- Closes the top of a hollow car wash leg and hangs it from the header.
- Datum: the middle of four M10 bolts, on the header's flat underside; x points outward. The bolts stand at x = ±75, y = ±390, and screw into tapped bars 200 × 74 × 10 below this part.
- The leg's top is a stainless shell 1.2 thick, 897.6 between its sides. Its inner face meets the header at x = −143 and slopes outward going down, 43° from level. Its outer side is open from x = 129.
- A 22 mm pipe, already bent, passes at x = −10, y = 0, and is fitted from the open side. Leads pass through a 50 mm grommet at x = −10, y = −120 in one leg and 120 in the other.
- Load: a 50 kg leg, its centre 385 outward, and 320 N along y at 2280 below.
- 120 a year, one piece for both legs.

The sideways push gives 320 × 2.28 = 730 N m, which the bolts take as 0.94 kN up on one side and down on the other. The leg's weight, off centre, adds 1.3 kN between inner and outer bolts. That pull should go straight into the shell's sides. So the head is a plate with an ear folded down at each end, spot welded inside them, and each tapped bar is welded in beside an ear.

It is folded from 2.5 mm 304, about twice the shell's thickness, and coated with the leg. The plate is 260 wide, and stops 8 short of the outer side. The ears are 60 deep and cut aslant, so they follow the sloping face.

The bolts have 11 mm holes. A 30 mm slot runs from the pipe's place to the open edge, so the bent pipe slides in sideways with its fittings on. Two 60 mm holes clear the lead grommet, one for each leg.

The part in FreeCAD (millimetres):

```python
"""Leg head."""

import FreeCAD as App
import Part
from FreeCAD import Vector
from math import cos, radians, sin

SIDES = (-1, 1)  # left and right, or front and rear
CLEAR = {3: 3.2, 4: 4.5, 5: 5.5, 6: 6.6, 8: 9, 10: 11, 12: 13}  # ISO 273 clearance holes
ARCH_DEPTH = 900
HEADER_Z = 2400
MEMBER_Y = 390
LEG_X, LEG_Z, LEG_T = 1410, 145, 65
KNEE_IN, KNEE_OUT, SLOPE_IN, SLOPE_OUT = 1725, 1740, 43, 55
LEG_H = HEADER_Z - LEG_Z
SKIN_T = 1.2
HEAD_T = 2.5
LEG_INSIDE = ARCH_DEPTH - 2 * SKIN_T
HEAD_EAR = 60
LEG_BOLT_X = (910, 1060)
RISER_X = 975
RISER_HOLE, LEAD_HOLE, LEAD_Y = 30, 50, -120


def polar(length, angle):
    return Vector(length * cos(radians(angle)), length * sin(radians(angle)), 0)


UP_IN, UP_OUT = polar(1, 180 - SLOPE_IN), polar(1, 180 - SLOPE_OUT)  # up the shoulder's inner and outer faces
INNER_KNEE, OUTER_KNEE = Vector(0, KNEE_IN, 0), Vector(LEG_T, KNEE_OUT, 0)
INNER_TOP = INNER_KNEE + UP_IN * ((LEG_H - KNEE_IN) / UP_IN.y)
OUTER_TOP = OUTER_KNEE + UP_OUT * ((LEG_H - KNEE_OUT) / UP_OUT.y)
HEAD_START, HEAD_END = INNER_TOP.x + (SKIN_T - HEAD_T * UP_IN.x) / UP_IN.y, OUTER_TOP.x - 8


def rounded_block(inset, radius):
    """A block as long as the head, inset from its outside, with its upper long edges rounded."""
    half, height = LEG_INSIDE / 2 - inset, HEAD_EAR - inset
    block = Part.makeBox(HEAD_END - HEAD_START, 2 * half, height, Vector(HEAD_START, -half, LEG_H - HEAD_EAR))
    edges = [e for e in block.Edges
             if e.CenterOfMass.z > LEG_H - inset - 0.01 and abs(e.CenterOfMass.y) > half - 0.01]
    return block.makeFillet(radius, edges)


def make_leg_head():
    """Closes the top of the leg's sloping shoulder; its ears are spot welded inside the sides.
    The origin is the leg's lower inner edge, 425 outward of the bolts' middle and 2255 below the header."""
    root = Vector(HEAD_START + 12, LEG_H - 2 * HEAD_T, 0)
    tip = root - UP_IN * (HEAD_EAR / UP_IN.y)
    part = rounded_block(0, 2 * HEAD_T).cut(rounded_block(HEAD_T, HEAD_T))

    for s in SIDES:  # the ears follow the slope
        y = s * LEG_INSIDE / 2 - 4 * HEAD_T
        corners = [(root.x, LEG_H), (HEAD_START, LEG_H), (HEAD_START, tip.y), (tip.x, tip.y), (root.x, root.y)]
        outline = Part.makePolygon([Vector(x, y, z) for x, z in corners + corners[:1]])
        part = part.cut(Part.Face(outline).extrude(Vector(0, 8 * HEAD_T, 0)))

    bottom = LEG_H - HEAD_T
    for x in LEG_BOLT_X:
        for s in SIDES:
            part = part.cut(Part.makeCylinder(CLEAR[10] / 2, HEAD_T, Vector(x - LEG_X, s * MEMBER_Y, bottom)))

    # the pipe slides in from outside
    x, r = RISER_X - LEG_X, RISER_HOLE / 2
    a, b = Vector(x, r, bottom), Vector(x, -r, bottom)
    c, d = Vector(x + 200, -r, bottom), Vector(x + 200, r, bottom)
    slot = Part.Wire([
        Part.Arc(a, Vector(x - r, 0, bottom), b).toShape(),
        Part.LineSegment(b, c).toShape(),
        Part.Arc(c, Vector(x + 200 + r, 0, bottom), d).toShape(),
        Part.LineSegment(d, a).toShape(),
    ])
    part = part.cut(Part.Face(slot).extrude(Vector(0, 0, HEAD_T)))
    for s in SIDES:
        part = part.cut(Part.makeCylinder(LEAD_HOLE / 2 + 5, HEAD_T, Vector(x, s * LEAD_Y, bottom)))
    return part


result = make_leg_head()
Part.show(result)
```
